In each wheel arm of a floor robot, one idler passes the drive from the motor's pinion to the next gear. Positions in mm along its axis, from the outside of the case's wall, where the motor sits.
- It turns on a fixed steel pin, 2 mm in diameter.
- Input: a nylon pinion, module 0.5, 13 teeth, profile shift +0.3, from 7.6 to 13, on a centre distance of 10. This step must be 27/13.
- Output: a nylon wheel, module 0.5, 37 teeth, shift −0.3, from 3.2 to 7.6, on a centre distance of 12.25. This step must be 37/12.
- Thrust faces, 4.4 across, stand at 2.1 and 13.15. Around the second, the lid stands back at 13.8.
- It runs at 2,300 rpm, greased. With the robot's wheel jammed, it passes on 0.015 N m.
- Quantity: 200,000 a year.

The two ratios fix 27 teeth on one side and 12 on the other, and one moulding carries both. Acetal suits it: it runs well on a steel pin and against nylon mates.

The 27-tooth wheel lies from 9 to 13 mm, 1.4 mm clear of the output wheel beside it. The 12-tooth pinion fills 3 to 9 mm and covers the output wheel's whole width. Its shift of +0.3 thickens the small teeth. Jammed, they carry 0.015 / 0.003 = 5 N over 4.4 mm, about 7 MPa at the root.

The bore is 2.15 mm, for a free fit on the pin. The hub is 4.4 mm across and runs from 2.25 to 13 mm, which leaves 0.15 mm at each thrust face. A ring 2 mm deep is cored out of the wheel's free face, so that it cools evenly and stays round. Three spokes remain, and the gate sits on one of them, outside the thrust face.

CAD program (CadQuery, mm):

```python
"""First gear."""

from math import acos, cos, degrees, pi, radians, sin, tan
import cadquery as cq


def step(point, length, angle):
    return point[0] + length * cos(radians(angle)), point[1] + length * sin(radians(angle))


TRAIN = [(0.5, 13, 27, 12), (0.5, 12, 37, 4), (0.6, 12, 41, 0), (0.8, 12, 31, -3)]  # module, pinion, wheel, slope of the stage
SHIFT, BACKLASH = 0.3, 0.2  # in modules
HUB_Z = ((2.25, 13), (3.2, 13.35), (2.25, 13))
PIN_D = 2


def toothed(module, teeth, shift, z0, z1):
    """Involute teeth of 20 degrees, the first one on +x."""
    pitch = module * teeth / 2
    base, tip, root = pitch * cos(radians(20)), pitch + module * (1 + shift), pitch - module * (1.25 - shift)
    middle = 0.6 * base + 0.4 * tip

    def involute(r):
        return tan(acos(base / r)) - acos(base / r)

    def half(r):
        return degrees((pi / 2 + 2 * shift * tan(radians(20)) - BACKLASH / 2) / teeth + involute(pitch) - involute(max(r, base)))

    def at(r, side, k):
        return step((0, 0), r, 360 * k / teeth + side * half(r))

    profile = cq.Workplane("XY", origin=(0, 0, z0)).moveTo(*at(root, -1, 0))
    for k in range(teeth):
        if k:
            profile = profile.lineTo(*at(root, -1, k))
        profile = (
            profile.lineTo(*at(base, -1, k))
            .threePointArc(at(middle, -1, k), at(tip, -1, k))
            .lineTo(*at(tip, 1, k))
            .threePointArc(at(middle, 1, k), at(base, 1, k))
            .lineTo(*at(root, 1, k))
        )
    return profile.close().extrude(z1 - z0)


THRUST_D = 4.4
k = 0
wheel_z = (9, HUB_Z[k][1])
pinion_z = (3, 9)

(module, _, teeth, _), (next_module, small, _, _) = TRAIN[k], TRAIN[k + 1]

# pockets in the free face of the wheel, between three spokes
floor = cq.Workplane("XY", origin=(0, 0, wheel_z[0] + 2))
depth = wheel_z[1] + 1 - (wheel_z[0] + 2)
spokes = floor.polarArray(7, 0, 360, 3).rect(10, 1.4).extrude(depth)
pockets = floor.circle((module * (teeth - 3.1) - 3) / 2).circle(5 / 2).extrude(depth).cut(spokes)

hub = cq.Workplane("XY", origin=(0, 0, HUB_Z[k][0])).circle(THRUST_D / 2).extrude(HUB_Z[k][1] - HUB_Z[k][0])

gear = (
    toothed(module, teeth, -SHIFT, *wheel_z)
    .cut(pockets)
    .union(toothed(next_module, small, SHIFT, *pinion_z))
    .union(hub)
    .faces("<Z")
    .workplane(origin=(0, 0, 0))
    .hole(PIN_D + 0.15)
)
gear = gear.faces("<Z").edges(cq.selectors.RadiusNthSelector(0)).chamfer(0.3)

result = gear
```
